This part is the load-bearing hook in a climbing robot's hand. It must hold a rung with no power, and fold to pass the next one.

Datum: its pivot axis; X toward the ladder, Y up.
- Pivot pin: 16 mm seat with a 5 mm key on the +X side. The fork round it is 32.5 mm wide inside.
- Rung: 30 mm, centred at X 50, Y -70. A plastic saddle lies between, from X 29 to 71, with its top at Y -48, its upper corners rounded to 4 mm, and two M4 screws from below at X 38 and 62.
- Stop pin: 12 mm, at X -29, Y -14. Two sensors look for the part's tail: at X -19, Y -6 when it is closed, and at X -1, Y 20 when it is folded.
- It folds nose-down by 67.5°, on to a 16 mm buffer at X -34.6, Y -32.4.
- A finger cover is held by one M4 screw at X 50, Y -38.
- Load: 1,030 N upward from the rung, and about 100 N pulling the hand off the ladder.

Six a year.

To hold without power, the part works as a lever against the stop. The rung lifts its nose, the pull on the lip, 70 mm below the pivot, turns it the same way, and its tail presses down on the stop pin with (1,030 x 50 + 100 x 70) / 29 = 2.0 kN. The tail is 16 mm deep and 10 mm thick; where it meets the hub it sees 66 MPa.

7075-T6 plate keeps the moving part light and still gives the M4 threads a strong hold. Outline and bore are milled, the keyway is broached, and the threads are tapped in a jig.

- A lip, 8 mm thick, reaches down behind the rung to 11 mm below its middle. It takes the 100 N pull with about 20 MPa, and stands 0.2 mm clear of the saddle.
- The arm's straight underside lands on the buffer when folded.
- The tail runs back to X -34, 5 mm past the stop pin's middle, and is also what the sensors see.

The model, in OpenSCAD:

```openscad
// Finger pawl. The rung pushes its nose up and its tail down on the stop pin, so it holds without power. The fingers' lip takes the pull away from the ladder.

$fn = 96;
eps = 0.01;

PITCH = 0.7;  // M4, ISO metric coarse
CORE = 3.3;  // tap drill
LEAD = 0.5;  // lead-in chamfers
PAWL_Y = -50;
FINGER_RISE = 70;
KEY = 5;
KEY_RISE = 2.3;
PAWL_T = 10;
PAWL_HUB = 15;
PAWL_TAIL = 34;
PAWL_TAIL_H = 16;
PAWL_NOSE = 16;
PAWL_SEAT = 16;
PAWL_CHIN = 6;
// the fingers' hook behind the rung; its height from the rung's middle
LIP_T = 8;
LIP_LOW = -12;
LIP_CORNER = 3.5;
PAD_L = 42;
PAD_TOP = 22;
PAD_SCREW_AT = 12;
HOOD_SCREW_UP = 10;

RUNG_X = -PAWL_Y;
LIP_X = RUNG_X + PAD_L / 2 + 0.2;
pad_level = PAD_TOP - FINGER_RISE;

function unit(v) = v / norm(v);
function xy(p) = [p[0], p[1]];

// Points of the arc that rounds corner p between its neighbours a and b.
function arc(a, p, b, r) =
    let (
        u = unit(a - p),
        v = unit(b - p),
        half = acos(u * v) / 2,
        centre = p + unit(u + v) * r / sin(half),
        start = p + u * r / tan(half) - centre,
        from = atan2(start[1], start[0]),
        turn = (180 - 2 * half) * (cross(u, v) < 0 ? 1 : -1),
        steps = max(2, ceil($fn * abs(turn) / 360))
    )
    [for (k = [0 : steps]) centre + r * [cos(from + turn * k / steps), sin(from + turn * k / steps)]];

// A polygon of [x, y, corner radius].
module rounded_outline(points) {
    n = len(points);
    polygon([
        for (i = [0 : n - 1])
            each arc(xy(points[(i + n - 1) % n]), xy(points[i]), xy(points[(i + 1) % n]), points[i][2])
    ]);
}

module pawl_outline() {
    seat = pad_level;
    tail = PAWL_TAIL_H / 2;
    hub = PAWL_HUB;
    low = LIP_LOW - FINGER_RISE;
    rounded_outline([
        [-PAWL_TAIL, tail, 3],
        [-PAWL_TAIL, -tail, 2],
        [-hub, -tail, 7],
        [-8, -hub, 8],
        [PAWL_CHIN, -hub, 7],
        // hook
        [RUNG_X - PAD_L / 2, seat, 2],
        [LIP_X, seat, LIP_CORNER],
        [LIP_X, low + 5, 4],
        [LIP_X + 3, low - 1, 1.5],
        [LIP_X + LIP_T, low + 7, 6],
        [LIP_X + LIP_T, seat, 12],
        [RUNG_X + PAWL_NOSE, seat + PAWL_NOSE, 12],
        // hub
        [12, hub - 1, 14],
        [-8, hub, 8],
        [-hub, tail, 7]
    ]);
}

// A tapped hole along +z, in a core hole that goes deeper.
module tapping(d, thread) {
    translate([0, 0, -eps]) {
        cylinder(d = d, h = thread + eps);
        cylinder(d = CORE, h = thread + 3 * PITCH + eps);
    }
}

// Chamfers the mouth of a bore in the face at z = 0.
module lead_in(d) {
    translate([0, 0, -eps])
        cylinder(r1 = d / 2 + LEAD + eps, r2 = d / 2 - eps, h = LEAD + 2 * eps);
}

module pawl() {
    difference() {
        linear_extrude(PAWL_T)
            difference() {
                pawl_outline();
                circle(d = PAWL_SEAT);
                translate([0, -KEY / 2])
                    square([PAWL_SEAT / 2 + KEY_RISE, KEY]);
                translate([RUNG_X, pad_level + HOOD_SCREW_UP])
                    circle(d = 4);
            }
        lead_in(PAWL_SEAT);
        for (way = [-1, 1])
            translate([RUNG_X + way * PAD_SCREW_AT, pad_level, PAWL_T / 2])
                rotate([-90, 0, 0])
                    tapping(4, 10);
    }
}

pawl();
```
